On a wheel dresser, a ground and chromed ram of 45 slides 28 to each side of its middle position through an iron body, right above a grinding wheel that throws grit and coolant. This part keeps coarse grit out of the ram's bore; the body's front face is 90 wide and reaches 34 above and below the ram's axis, with two M4 threads 35 to each side and 20 above that axis. The body is slit from the bore to its left side at the height of the axis, and two screws pinch it until the ram drags, so its two halves must stay free to close; 60 are needed a year.

Grit that rides in on the ram would score a close bore, so a plate with a narrow gap stops the coarse part of it at the mouth. The hole is 45.5, which leaves 0.25 round the ram: the plate must not touch the chrome or guide the ram.

It is laser-cut from 4 mm stainless 304. Coolant wets it all the time, and a bare stainless edge needs no coating that would close the gap. It stays flat, so after cutting only its edges are left to break, by 0.3 all round and in the holes: a burr would hold the plate off the body or score the chrome.

At 90 × 66 with 5 mm corners it covers the face without standing over its edges. Both screw holes lie above the slit, so the plate does not tie the body's two halves together when they are pinched. The holes are 4.5, which gives room to centre the plate on the ram before tightening.

The model, in OpenSCAD:

```openscad
// Wiper plate. The origin lies on the grinding wheel's axis, in the middle of the wheel's width:
// 267 below the ram's axis and 166 in front of the body's front face. y points to the back, z up.

$fn = 96;

eps = 0.01;

DRESS_Z = 267;
DRESS_FACE = 166;
DRESS_X = 45;
DRESS_RAM_D = 45;

PLATE_HEIGHT = 66;
PLATE_THICKNESS = 4;
CORNER_RADIUS = 5;
SCREW_CLEARANCE = 4.5;  // M4
SCREW_X = 35;
SCREW_Z = 20;  // above the ram's axis

module outline() {
    offset(r = CORNER_RADIUS)
        square([2 * (DRESS_X - CORNER_RADIUS), PLATE_HEIGHT - 2 * CORNER_RADIUS], center = true);
}

// The section's y points up, its extrusion runs to the front.
translate([0, DRESS_FACE, DRESS_Z])
    rotate([90, 0, 0])
        difference() {
            linear_extrude(PLATE_THICKNESS)
                outline();

            translate([0, 0, -eps])
                cylinder(d = DRESS_RAM_D + 0.5, h = PLATE_THICKNESS + 2 * eps);

            for (s = [-1, 1])
                translate([s * SCREW_X, SCREW_Z, -eps])
                    cylinder(d = SCREW_CLEARANCE, h = PLATE_THICKNESS + 2 * eps);
        }
```
